- Job: dark face window of a ball-shaped camera head. It hides lens and lamps, but passes visible light and 850 nm infrared.
- Datum: ball centre; x to the side, y along the lens, z up.
- Front head shell: ball of radius 42.5, with a 35 mm round window about the lens axis and four through slots of 1.7 x 5.4 mm, long side upright, at x ±25, z ±8. Slots run along y.
- Rear head shell: same radius, pushed on from behind after this part is fixed; seam at y = 0.
- Two soft light-sealing tubes press on the inside within the window, made for a surface at radius 42.6.
- The head turns above a flat chest 44 mm below the centre, and nods 25° down.
- Wiped and touched by hand; indoors.
- Quantity: 60,000 a year.

The lens looks through this piece, so inner and outer faces are concentric balls and the 1.7 mm wall is even across the picture. Smoked polycarbonate passes the lamps' infrared, hides what lies behind, and stands knocks. It is injection moulded in an optically polished tool and gated at one ear, far from the lens.

The band spans 31° above and below the axis at the front. Its edge is then about 23 mm from the axis and covers the 17.5 mm radius of the window with room for glue. At full nod its lower edge is about 37 mm below the centre, clear of the chest.

The band narrows to round ears of 7.5 mm radius, which reach past the seam. Behind the ball's widest point the wall runs on almost straight, with 1° of lean. It therefore draws off its core, and the rear shell slides under it. Four tabs of 0.7 x 5 mm, along the same draw, locate it for gluing. With their draft they meet the 1.7 mm wall at 0.78 mm, 46% of it, where a glossy face bears 50% at most. Tabs of 1.3 mm, to suit slots of 1.7 mm, would meet it at about 1.4 mm, 80%, and leave sink marks on the dark front. The front shell's designer is therefore asked to narrow the slots to 1.1 mm, which keeps the play of 0.2 mm a side; in slots of 1.7 mm it would be 0.5 mm.

The part in build123d (millimetres):

```python
"""Visor."""

import math
from functools import cache
from build123d import *

DRAFT = 0.6  # ribs, bosses and cores
HEAD_R = 42.5
VISOR_GAP, VISOR_T, VISOR_HALF, EAR_R = 0.1, 1.7, 31, 7.5
TAB_X, TAB_Z, TAB_W, TAB_T, TAB_L = 25, 8, 5, 0.7, 3.6  # at their root the tabs stay under half the wall, against sink marks


def slope(degrees):
    return math.tan(math.radians(degrees))


def contour(corners, inset=0):
    """A closed wire in XY through corners (x, y, radius), moved inward by inset."""
    face = Face(Wire.make_polygon([c[:2] for c in corners]))
    for x, y, radius in corners:
        if radius:
            face = face.fillet_2d(radius, [face.vertices().sort_by_distance((x, y, 0))[0]])
    wire = Face(face.outer_wire()).outer_wire()
    return wire.offset_2d(-inset) if inset else wire


def blade(u, v, start, end, draft=DRAFT, radius=0):
    """A rib or core blade along one main axis, u by v at start (in the order x, y, z), that widens toward end by its draft."""
    way = Vector(end) - Vector(start)
    x_dir = (0, 1, 0) if abs(way.X) > 1e-6 else (1, 0, 0)
    sections = []
    for at, more in ((start, 0), (end, way.length * slope(draft))):
        corners = [(sx * (u / 2 + more), sy * (v / 2 + more), radius and radius + more) for sx, sy in ((1, 1), (-1, 1), (-1, -1), (1, -1))]
        sections.append(Plane(at, x_dir=x_dir, z_dir=way) * contour(corners))
    return Solid.make_loft(sections, True)


def visor_tab(s, more=0):
    y = math.sqrt(HEAD_R ** 2 - TAB_X ** 2 - TAB_Z ** 2)
    return [blade(TAB_T + 2 * more, TAB_W + 2 * more, (s * TAB_X, y - TAB_L - 5 * more, z), (s * TAB_X, y + 5, z)) for z in (TAB_Z, -TAB_Z)]


def visor_dome(radius):
    """A ball that runs on almost straight behind its widest point, so that it draws off its core."""
    with BuildPart() as dome:
        with BuildSketch():
            with BuildLine():
                lean = math.radians(1)
                edge = (radius * math.cos(lean), radius * math.sin(lean))
                RadiusArc((0, radius), edge, radius)
                Polyline(edge, (edge[0] + 12 * math.tan(lean), edge[1] - 12), (0, edge[1] - 12), (0, radius))
            make_face()
        revolve(axis=Axis.Y)
    return dome.part.rotate(Axis.Y, 90)


@cache
def make_visor():
    inner = HEAD_R + VISOR_GAP
    spread = math.radians(VISOR_HALF) - math.asin(EAR_R / (inner + VISOR_T))
    with BuildPart() as visor:
        add(visor_dome(inner + VISOR_T))
        with BuildPart(mode=Mode.SUBTRACT):
            add(visor_dome(inner))
            add(visor_tab(1) + visor_tab(-1), mode=Mode.SUBTRACT)
        with BuildSketch(Plane.YZ):
            with BuildLine():
                y, z = -EAR_R * math.sin(spread), EAR_R * math.cos(spread)
                tip = (y + 60 * math.cos(spread), z + 60 * math.sin(spread))
                ThreePointArc((y, z), (-EAR_R, 0), (y, -z))
                Polyline((y, z), tip, (tip[0], -tip[1]), (y, -z))
            make_face()
        extrude(amount=50, both=True, mode=Mode.INTERSECT)
    return visor.part


result = make_visor()
```
